A drone stands on four legs of 19.05 mm tube with a 1.5 mm wall, which lean outward by 20 degrees from a flat body plate. This fitting joins one leg to the plate's underside. From the point where the leg's axis meets the plate, x outward, three M4 screws come down through the plate at (6, -9.5), (6, 9.5) and (-10, 0) mm. A hard landing pushes 330 N upward through one leg, and can bend a leg's joint at the plate with about 27 N m; the leg must sit without rattle and come off for repair. Outdoors, 120 a year.

Apart from its top, the socket is round about the leg, so I turn and bore it from 6061-T6 bar and then mill the top at 20 degrees, where it meets the plate. The head is 34 mm across: the bending of 27 N m tips it about its rim, 28 mm from the single M4 screw, which then holds with 1 kN.

The head is solid for 16 mm along the axis, and the tube's end stands on the floor of the bore. In a landing 310 N run along the leg and press on 83 mm² of tube wall with 4 MPa, so the cross bolt needn't carry it.

Below, a sleeve of 23.6 mm diameter holds 36 mm of the tube in a 19.1 mm bore. It is slit 1.5 mm wide on both sides. An M4 bolt 38 mm down the leg's axis from the plate, square to the slit, draws the sleeve onto the tube and pins it until it is undone.

The model, in FreeCAD:

```python
"""Leg socket. z runs up the leg's axis, from 0 where it meets the plate's underside; SOCKET_FACE is that underside."""

import FreeCAD as App
import Part
from FreeCAD import Vector

CLEAR = {2: 2.4, 3: 3.4, 4: 4.5, 5: 5.5}  # clearance holes by screw size
PITCH = {2: 0.4, 3: 0.5, 4: 0.7, 5: 0.8}
LEAN = 20
SOCKET_HEAD_D, SOCKET_HEAD, SOCKET_D, SOCKET_L, SOCKET_BORE, SOCKET_BOLT, SOCKET_THREAD, SOCKET_DRILL = 34, 16, 23.6, 52, 19.1, 38, 8.5, 10.5
SLIT = 1.5
SOCKET_SLIT_TO = -20
SOCKET_SCREWS = [(6, -9.5), (6, 9.5), (-10, 0)]
XZ = App.Placement(Vector(0, 0, 0), App.Rotation(Vector(1, 0, 0), 90))


def section(points):
    """A half section (r, z) to revolve about z."""
    corners = [Vector(r, 0, z) for r, z in points]
    return Part.Face(Part.makePolygon(corners + corners[:1]))


def rod(d, z0, z1, at, on):
    """Cylinders from z0 to z1 over the plane."""
    rods = []
    for x, y in at:
        cylinder = Part.makeCylinder(d / 2, z1 - z0)
        cylinder.Placement = on * App.Placement(Vector(x, y, z0), App.Rotation())
        rods.append(cylinder)
    return rods


def block(x0, x1, y0, y1, z0, z1):
    return Part.makeBox(x1 - x0, y1 - y0, z1 - z0, Vector(x0, y0, z0))


SOCKET_PROFILE = [(SOCKET_D / 2 - 0.5, -SOCKET_L), (SOCKET_D / 2, -SOCKET_L + 0.5), (SOCKET_D / 2, -SOCKET_HEAD - 3), (SOCKET_HEAD_D / 2, -SOCKET_HEAD + 1), (SOCKET_HEAD_D / 2, 7)]
SOCKET_INSIDE = [(SOCKET_BORE / 2 + 0.5, -SOCKET_L), (SOCKET_BORE / 2, -SOCKET_L + 0.5), (SOCKET_BORE / 2, -SOCKET_HEAD), (0, -SOCKET_HEAD)]
SOCKET_FACE = App.Placement(Vector(0, 0, 0), App.Rotation(Vector(0, 1, 0), LEAN))

socket = section([*SOCKET_PROFILE, (0, 7), *SOCKET_INSIDE[::-1]]).revolve(Vector(0, 0, 0), Vector(0, 0, 1), 360)
above = block(-SOCKET_HEAD_D, SOCKET_HEAD_D, -SOCKET_HEAD_D, SOCKET_HEAD_D, 0, SOCKET_HEAD_D)
socket = socket.cut(above.transformed(SOCKET_FACE.toMatrix()))

cutters = rod(4, -SOCKET_THREAD, 0, SOCKET_SCREWS, SOCKET_FACE)
cutters += rod(4 - PITCH[4], -SOCKET_DRILL, 0, SOCKET_SCREWS, SOCKET_FACE)
cutters += rod(CLEAR[4], -SOCKET_D, SOCKET_D, [(0, -SOCKET_BOLT)], XZ)
cutters.append(block(-SOCKET_D, SOCKET_D, -SLIT / 2, SLIT / 2, -SOCKET_L, SOCKET_SLIT_TO))
for cutter in cutters:
    socket = socket.cut(cutter)

result = socket.removeSplitter()
Part.show(result)
```
